Solder tails at up to 385 V must not reach the earthed steel case of a power module if something bends or comes loose. This piece covers the floor and the right-hand wall.

From the case's centre plane, front and underside: the floor's top is at z 1 and runs from x −43. The board's tails end at z 4 and the board ends at y 236. Its front connector has four rows of tails, at y 1, 3.5, 6.1 and 8.6, between x −33 and 33; there the floor runs forward to y −13.5. Tails of upright cards end at x 47.1, and nuts on the wall reach in to x 48.9, and the ends of their screws to x 48.2. From y 58 back, a tray lies at z 70; elsewhere the cover's underside is at z 75.7. An earth tag on the floor begins at y 240.

Standoffs of 4.2 mm pass at (−33, 14.5), (26, 15), (−30, 93), (30, 74), (−36, 206) and (42, 203), and 6 mm posts at (3.5, 129) and (3.5, 202). The air inside is warm, and 50,000 are needed a year.

A film is enough, because it only has to stand between metal and tails. Flame-retardant polycarbonate, 0.25 mm thick, is cut on a steel-rule die and folded hot once, on a 0.5 mm radius. No mould is needed.

The floor part is stuck down from x −42 and runs from y 8 to 239, which covers the board's rear edge and stops 1 mm short of the earth tag. At the front, a straight edge at y 8 would leave three of the connector's four rows of tails, at y 1 to 6.1, over bare steel. So a tongue from x −38 to 38 runs forward to y −2, which is 3 mm past the first row and 5 mm past the tails on each side.

The upright part has to pass between tails and screw ends, 1.1 mm apart. With its middle at x 47.9 it clears the tails by 0.7 mm and the screws by only 0.175, so it may rest against them. It rises to z 73, but only to z 69 from y 55 back, so the tray can lie over it.

All eight holes are 7.5 mm. That leaves 0.75 mm around the posts and more around the standoffs, and one punch size serves for all.

CAD program (CadQuery, mm):

```python
"""Liner."""

import cadquery as cq

HALF, LENGTH, HEIGHT = 51.4, 285, 76.5          # half the inside width
SHEET = 1.0
LINER_T, LINER_R, LINER_X, LINER_TOP, LINER_Y, LINER_HOLE = 0.25, 0.5, 47.9, 73, (8, 239), 7.5
LINER_TONGUE = (38, -2)                         # half its width, and its front edge
BOARD_X = (-42, 47)
BOARD_SCREWS = [(-33, 14.5), (26, 15), (-30, 93), (30, 74), (-36, 206), (42, 203)]
FINNED_X = 3.5
POSTS = [(FINNED_X, y) for y in (129, 202)]
TRAY_Z = 70
TRAY_ARM_Y = 58

floor = SHEET + LINER_T
inner, outer = LINER_X - LINER_T / 2, LINER_X + LINER_T / 2
liner = (
    cq.Workplane("XZ", origin=(0, LINER_Y[1], 0))
    .moveTo(BOARD_X[0], SHEET)
    .lineTo(inner - LINER_R, SHEET)
    .tangentArcPoint((outer, floor + LINER_R), relative=False)
    .lineTo(outer, LINER_TOP)
    .lineTo(inner, LINER_TOP)
    .lineTo(inner, floor + LINER_R)
    .tangentArcPoint((inner - LINER_R, floor), relative=False)
    .lineTo(BOARD_X[0], floor)
    .close()
    .extrude(LINER_Y[1] - LINER_Y[0])
)

tongue = (  # under the connector's tails
    cq.Workplane("XY", origin=(-LINER_TONGUE[0], LINER_TONGUE[1], SHEET))
    .box(2 * LINER_TONGUE[0], LINER_Y[0] - LINER_TONGUE[1], LINER_T, centered=False)
)
room_for_tray = (
    cq.Workplane("XY", origin=(-HALF, TRAY_ARM_Y - 3, TRAY_Z - 1))
    .box(2 * HALF, LENGTH - TRAY_ARM_Y + 3, HEIGHT - TRAY_Z + 1, centered=False)
)
holes = cq.Workplane("XY").pushPoints(BOARD_SCREWS + POSTS).circle(LINER_HOLE / 2).extrude(2)

result = liner.union(tongue).cut(room_for_tray).cut(holes)
```
